A warehouse robot carries a 16 kg battery that slides in from the rear. This part stands on each side of it. Heights count from the floor plate's top, distances rearward from the rear face of a cross bulkhead.

- Guides the battery (176 long, 310 wide, underside at 22, top at 182) with about 1 mm of play a side.
- Joins the floor plate and the bulkhead, which is 69 high here.
- Takes the door's M5 screws at heights 84 and 169. The door frame's inner face lies at 183.5.
- Takes one M5 screw of a hold-down strap across the battery's top, at 83.
- Carries a charging post on its outer face, near the rear end and up to 61 high.
- A moving chain sweeps a 53 mm radius about a point 27 in front of the bulkhead face, 154 high. Keep at least 20 clear.
- Dry indoor use; 400 a year.

The wall guides, ties and holds screws, all in one plane, so a flat plate does it: S235, laser cut and welded to floor and bulkhead.

The screws of door and strap enter its edges. That sets the thickness: 10 mm leaves 2.5 mm of steel on each side of an M5 thread, tapped 14 deep. No lugs are needed.

The top edge lies at 182.5, half a millimetre over the battery, so the strap holds the battery down without being bent over it.

In front the wall is only as high as the bulkhead. It rises in a slope from 48 to 66 mm behind the bulkhead. The chain reaches 26 mm behind that face, so more than 20 mm stays free.

A window of 70 x 120 with 20 mm corners takes out 0.6 kg. The strip left behind it is 24 mm wide, enough for the door's threads.

CAD program (FreeCAD, mm):

```python
"""Bay wall. Drawn in the robot's x (forward) and z (up from the ground): the bulkhead's rear face lies at x = -202, the floor plate's top at z = 31. It guides the battery, and takes the screws of door and strap in its edges."""

import FreeCAD as App
import Part
from FreeCAD import Vector

SIDE = 780
HALF = SIDE / 2
CLEARANCE = 25
THIN_SHEET = 1.5
DOOR_SCREW_Z = (115, 200)
DOOR_POST_T = 3
BAY_REAR = THIN_SHEET + DOOR_POST_T - HALF
FLOOR_T = 6
FLOOR_TOP = CLEARANCE + FLOOR_T
WEB_FOOT = 202
BULKHEAD_TOP = 100
GROMMET_Z = 120
BULKHEAD_X = (154, -WEB_FOOT)
BATTERY = (176, 310, 160)
BATTERY_LOW = 53
BAY_T = 10
BAY_TOP = BATTERY_LOW + BATTERY[2] + 0.5
BAY_STEP = (-268, -250)
BAY_THREAD = 14
STRAP_X = -285

rear, front = BAY_REAR, BULKHEAD_X[1]
points = [(rear, FLOOR_TOP), (front, FLOOR_TOP), (front, BULKHEAD_TOP), (BAY_STEP[1], BULKHEAD_TOP), (BAY_STEP[0], BAY_TOP), (rear, BAY_TOP)]
outline = Part.makePolygon([Vector(x, y, 0) for x, y in points + points[:1]])
wall = Part.Face(outline).extrude(Vector(0, 0, BAY_T))

window = Part.makeBox(70, 120, BAY_T, Vector((rear + BAY_STEP[0]) / 2 - 35, GROMMET_Z - 60, 0))
window = window.makeFillet(20, [e for e in window.Edges if e.BoundBox.ZLength > BAY_T / 2])

holes = [Part.makeCylinder(2.5, BAY_THREAD, Vector(rear, z, BAY_T / 2), Vector(1, 0, 0)) for z in DOOR_SCREW_Z]  # M5
holes.append(Part.makeCylinder(2.5, BAY_THREAD, Vector(STRAP_X, BAY_TOP, BAY_T / 2), Vector(0, -1, 0)))

result = wall.cut([window] + holes)
Part.show(result)
```
